This is the moving half of a gripper that picks crimp-capped vials out of racks: the gripper comes from either side, the cap (11 mm across, 5 mm high, on a neck of 8.6 mm at most) forces the jaw open, and the jaw must then centre it against a fixed flat jaw and help to carry it. From the axis of the jaw's 1.5 mm pivot pin, the held vial's axis is 8.1 mm forward and its cap's underside 12 mm down; a spring, 3.3 mm inside, pushes the jaw backward with 1.2 N at 7.5 mm up. The pin's cheeks are 10.4 mm apart. A light gate with a 3 mm slot opens 6.4 mm behind the pivot, 1.5 mm off the middle, its beam 11.6 mm up where the gripper stops to be read; it must be cut when a cap is held but not when the empty jaw closes 7° further. We build 3,000 a year.

The cap rubs past at every pick, so the jaw is acetal, moulded in one piece with the pivot hole drilled to 1.6 mm. It is a two-armed lever, 2 mm thick and 10 mm wide, thickened round the pin; the lower arm thins to 1.4 mm at its end.

At cap height it has a V with flanks at 25°, which centres the cap against the flat opposite. Ramps on both outer sides let the cap in from left or right; it has to push the jaw back about 0.8 mm, some 6.5°, beyond where the jaw holds it; from where the empty jaw rests, that makes 7 + 6.5 = 13.5° in all. The spring's 1.2 N becomes 1.2 × 7.5 / 9.5 = 0.95 N at the cap's middle. A 1.2 mm ledge under the V reaches about 0.8 mm beneath the cap and stays clear of the neck.

On the upper arm a 3.1 mm peg holds the spring, and a 1.2 mm vane runs 7.9 mm back into the gate. With a cap held its top edge is 12 mm up; with the jaw empty it drops to about 11.2 at the beam, on the other side of 11.6.

The part in build123d (millimetres):

```python
"""Jaw."""

import math
from build123d import *

VIAL_Y = -5.5
VANE_X = -16
VANE_TOP = 4.5
VANE_T = 1.2
CRIMP_R = 5.5
CRIMP_H = 5
JAW_W = 10
JAW_T = 2
VEE_ANGLE = 25
VEE_Y = 2.9
PIVOT_Z = -7.5
LEDGE_Z = -19.5
LEDGE_T = 1.2
JAW_X = -CRIMP_R / math.cos(math.radians(VEE_ANGLE)) - JAW_T
GATES = [(2.7, 21.5), (-4, 21.5)]  # two light gates; the second is the jaw's
TO_X = Rot(0, 90, 0)


def tan(degrees):
    return math.tan(math.radians(degrees))


def peg(d, height, draft=1):
    """A round post on z = 0 that narrows toward its free end; a negative height hangs down."""
    return Solid.make_cone(d / 2, d / 2 - abs(height) * tan(draft), abs(height), Plane(origin=(0, 0, 0), z_dir=(0, 0, height)))


def block(x0, x1, half_y, z, height, draft=1):
    """A drafted block on the x axis, rooted at z; a negative height hangs down."""
    with BuildPart() as p:
        with BuildSketch(Plane(origin=((x0 + x1) / 2, 0, z), x_dir=(1, 0, 0), z_dir=(0, 0, height))):
            Rectangle(x1 - x0, 2 * half_y)
        extrude(amount=abs(height), taper=draft)
    return p.part


def prism(plane, half, *points):
    """An outline on a plane, extruded to both sides."""
    with BuildPart() as p:
        with BuildSketch(plane):
            Polygon(*points, align=None)
        extrude(amount=half, both=True)
    return p.part


def both_sides(*points):
    """An outline that is symmetric about the x axis."""
    return Polygon(*points, *flipped(points[::-1]), align=None)


def jaw_moulding():
    """About its pivot. Its V squares the cap against the fixed jaw, its ledge lies under the cap, and its ramps let the cap in from either side.
    Without a vial it closes further, and its vane's edge drops by 0.8 at the light gate, to 0.4 below the beam."""
    ledge, tail, ridge = LEDGE_Z - PIVOT_Z, VANE_TOP - PIVOT_Z, JAW_T + VEE_Y * tan(VEE_ANGLE)
    with BuildPart() as p:
        add(prism(Plane.XZ, JAW_W / 2, (JAW_T, ledge - LEDGE_T), (JAW_T, tail), (0, tail), (0, -JAW_T), (0.6, ledge - LEDGE_T)))
        with BuildSketch(Plane.XZ):
            Circle(JAW_T)
            split(bisect_by=Plane.YZ, keep=Keep.BOTTOM)
        extrude(amount=JAW_W / 2 - 0.2, both=True)
        with BuildSketch(Plane.XY.offset(ledge - LEDGE_T)):
            both_sides((ridge, VEE_Y + 0.4), (JAW_T, JAW_W / 2))
        extrude(amount=LEDGE_T + CRIMP_H)
        with BuildSketch(Plane.XY.offset(ledge)):
            Polygon((JAW_T, 0), (ridge, -VEE_Y), (ridge, VEE_Y), align=None)
        extrude(amount=CRIMP_H, mode=Mode.SUBTRACT)
        with Locations(Pos(JAW_T, 0, -PIVOT_Z) * TO_X):
            add(peg(3.1, 1.8, 5))
        with Locations(Pos(0, GATES[1][0] - VIAL_Y, tail) * TO_X):
            add(block(0, 2.6, VANE_T / 2, 0, VANE_X - JAW_X, 0.6))
    return p.part


def flipped(places):
    """Points mirrored about the x axis."""
    return [(x, -y) for x, y in places]


with BuildPart() as p:
    add(jaw_moulding())
    with Locations(Plane.XZ):
        Hole(0.8, JAW_W)

result = p.part
```
